The waist motor of our robot needs its pinion. The motor hangs shaft-down: 35 mm in diameter, 60 mm long from its shoulder to its end, with a 10 × 8 × 50 key and an M12 thread in the end. A cap of 50 mm, drawn up by that thread, can hold the pinion axially.

It meshes with a gear of 101 teeth, module 3, 20°, whose axis is 189 mm away. That gear's face lies between 34 and 60 mm from the shaft's shoulder. Pinion and motor are lifted in and out together through a round way of 87 mm.

Torque reaches 66 N m at starts and stops, in both directions, at up to 3,000 rpm in grease. The pair may have about 0.16 mm of backlash. Quantity: 300 a year.

Centre distance and mating gear leave 25 teeth. Their tips measure 81 mm, which passes the 87 mm way with 3 mm all round.

The teeth are 30 mm wide at the shaft's free end, 2 mm beyond the mating face on each side, so small axial errors don't shorten the contact. A 56 mm hub carries on to the motor's shoulder. The whole piece is 62 mm long, 2 mm more than the shaft, so the end cap clamps the pinion and not the shaft.

The key presses with 66 / 0.0175 = 3.8 kN on about 3.2 × 40 mm, or 30 MPa. Over the keyway some 12 mm of metal remains under the teeth and 6 in the hub.

It is turned from 42CrMo4 bar, bought tempered to 30 HRC. The bore is ground and broached, and the teeth are finish-hobbed on it last, so they run true to the shaft and see no heat. Each gap is cut 0.08 mm over its nominal width, this gear's half of the backlash.

CAD program (CadQuery, mm):

```python
"""Waist pinion. z = 0 is its toothed end, 2 mm beyond the shaft's free end; the motor's shoulder, from which the brief measures, is at z = 62."""

import math
import cadquery as cq

LEAD_IN = 1
MODULE = 3
PINION_TEETH = 25
BACKLASH = 0.08  # on each gear. Both are cut from tempered steel and get no heat afterwards; their flanks bear 590 MPa at the start-and-stop torque.
SERVO_SHAFT = 35
SERVO_SHOULDER = 5
SERVO_REACH = 65
SERVO_KEY = (10, 8)


def polar(radius, angle):
    return (radius * math.cos(math.radians(angle)), radius * math.sin(math.radians(angle)))


PINION_H = SERVO_REACH - SERVO_SHOULDER + 2
PINION_W = 30
HUB = 56


def tooth_gaps(teeth, start, end):
    """What a hob leaves between involute teeth of 20 degrees; a tooth stands on +x."""
    pitch_r, pressure = MODULE * teeth / 2, math.radians(20)
    base, root, tip = pitch_r * math.cos(pressure), pitch_r - 1.25 * MODULE, pitch_r + MODULE + 0.5

    def involute(angle):
        return math.tan(angle) - angle

    def half_gap(r):
        return math.degrees((math.pi * MODULE / 2 + BACKLASH) / (2 * pitch_r) - involute(pressure) + involute(math.acos(base / r)))

    low = max(base + 0.05, root + 0.2 * MODULE)
    radii = [low + (tip - low) * (k / 5) ** 1.5 for k in range(6)]
    right, left = [[polar(r, side * half_gap(r)) for r in radii] for side in (-1, 1)]
    gap = (
        cq.Workplane("XY", origin=(0, 0, start - 0.5))
        .moveTo(*polar(root, -half_gap(low) * 0.85))
        .lineTo(*right[0])
        .spline(right[1:], includeCurrent=True)
        .lineTo(*left[-1])
        .spline(left[-2::-1], includeCurrent=True)
        .lineTo(*polar(root, half_gap(low) * 0.85))
        .close()
        .extrude(end - start + 1)
        .val()
    )
    return cq.Workplane("XY").polarArray(0, 180 / teeth, 360, teeth).eachpoint(lambda loc: gap.moved(loc))


keyway_floor = SERVO_SHAFT / 2 + 0.4 * SERVO_KEY[1] + 0.2

blank = (
    cq.Workplane("XY")
    .circle(MODULE * (PINION_TEETH + 2) / 2)
    .extrude(PINION_W)
    .edges("%CIRCLE")
    .chamfer(LEAD_IN)
    .faces(">Z")
    .workplane()
    .circle(HUB / 2)
    .extrude(PINION_H - PINION_W)
    .faces(">Z")
    .edges()
    .chamfer(LEAD_IN)
    .faces(">Z")
    .workplane()
    .hole(SERVO_SHAFT)
    .edges(cq.selectors.RadiusNthSelector(0))
    .chamfer(LEAD_IN)
)

keyway = (
    cq.Workplane("XY", origin=(0, 0, -1))
    .box(keyway_floor, SERVO_KEY[0], PINION_H + 2, centered=(False, True, False))
)

result = blank.cut(keyway).cut(tooth_gaps(PINION_TEETH, 0, PINION_W))
```
